- An air spring lifts a laboratory platform. If full supply pressure meets an empty platform, this part must stop the piston after 6 mm of rise. It also ends side travel at 3 mm.
- Datum: the cup's floor and the piston axis. The floor is 8 mm of cast aluminium with an M6 thread through it; a flat lid closes its underside.
- The piston is hollow, 25 mm inside, with its ceiling 17.5 mm above the floor at rest. A 4 mm steel plate closes it below, underside at 3 mm, with a 12 mm eye on the axis. A 1 mm polyurethane washer with the same eye lies on the plate, top at 8 mm.
- The part is laid in the piston before the plate goes on. After that, only its lower end can be reached, through the threaded hole.
- Pull: 0.7 MPa x 1,963 mm² = 1,374 N.
- Dry air, 5 to 40 °C.
- 1,200 a year.

A headed post does both jobs: its head catches the washer, and its shank meets the plate's eye. I turn it from free-cutting steel, broach the key socket and zinc plate it.

- **Head underside at 14 mm:** the washer's top lies at 8 mm, so the piston rises 6 mm. The head is 3 mm thick and stays 0.5 mm below the piston's ceiling at rest.
- **Head, 19 mm:** swayed 3 mm, it still covers the 12 mm eye all round, which takes more than 18 mm. The washer sees 1,374 / 170 = 8 MPa.
- **Shank, 6 mm:** it leaves 3 mm to the eye on every side.
- **Foot, 11 x 2 mm:** it seats the post squarely, passes through the eye at assembly and stays 1 mm below the plate.
- **Stud, M6 x 7.5 mm:** it ends 0.5 mm short of the lid. A 3 mm hexagon socket in its end takes the key from below.

Pulled straight, the 4.6 mm undercut is the weakest section: 1,374 / 16.6 = 83 MPa. With the piston swayed the post also bends, which is to be tested.

The model, in FreeCAD:

```python
"""Stop post. A key from below, through the cup's floor, guides its stud and screws it home."""

import math

import FreeCAD as App
import Part
from FreeCAD import Vector

CUP_DEPTH = 10
PISTON_SINK = 3
STROKE = 6
STOP_RUBBER = 1
POST_D, POST_FOOT_D, POST_FOOT_H, POST_HEAD_D, POST_HEAD_H = 6, 11, 2, 19, 3
POST_STUD, POST_KEY, KEY_PLAY, POST_KEY_L, POST_PILOT_L = 7.5, 3, 0.05, 3, 4
POST_L = CUP_DEPTH - PISTON_SINK + STOP_RUBBER + STROKE
POST = [(2.3, -POST_STUD), (3, 0.7 - POST_STUD), (3, -1.5), (2.3, -1.5), (2.3, 0),
        (POST_FOOT_D / 2, 0), (POST_FOOT_D / 2, POST_FOOT_H), (POST_D / 2, POST_FOOT_H), (POST_D / 2, POST_L),
        (POST_HEAD_D / 2, POST_L), (POST_HEAD_D / 2, POST_L + POST_HEAD_H)]  # M6


def half_section(outline):
    points = [(0, outline[0][1]), *outline, (0, outline[-1][1])]
    points.append(points[0])
    return Part.Face(Part.makePolygon([Vector(x, 0, z) for x, z in points]))


def hexagon(across_flats, z):
    radius = across_flats / 2 / math.cos(math.radians(30))
    points = [Vector(radius * math.cos(math.radians(60 * i)), radius * math.sin(math.radians(60 * i)), z)
              for i in range(6)]
    return Part.Face(Part.makePolygon(points + [points[0]]))


post = half_section(POST).revolve(Vector(0, 0, 0), Vector(0, 0, 1), 360)
pilot = Part.makeCylinder(POST_KEY / 2, POST_PILOT_L, Vector(0, 0, -POST_STUD))
key = hexagon(POST_KEY + KEY_PLAY, -POST_STUD).extrude(Vector(0, 0, POST_KEY_L))

result = post.cut(pilot).cut(key).removeSplitter()
Part.show(result)
```
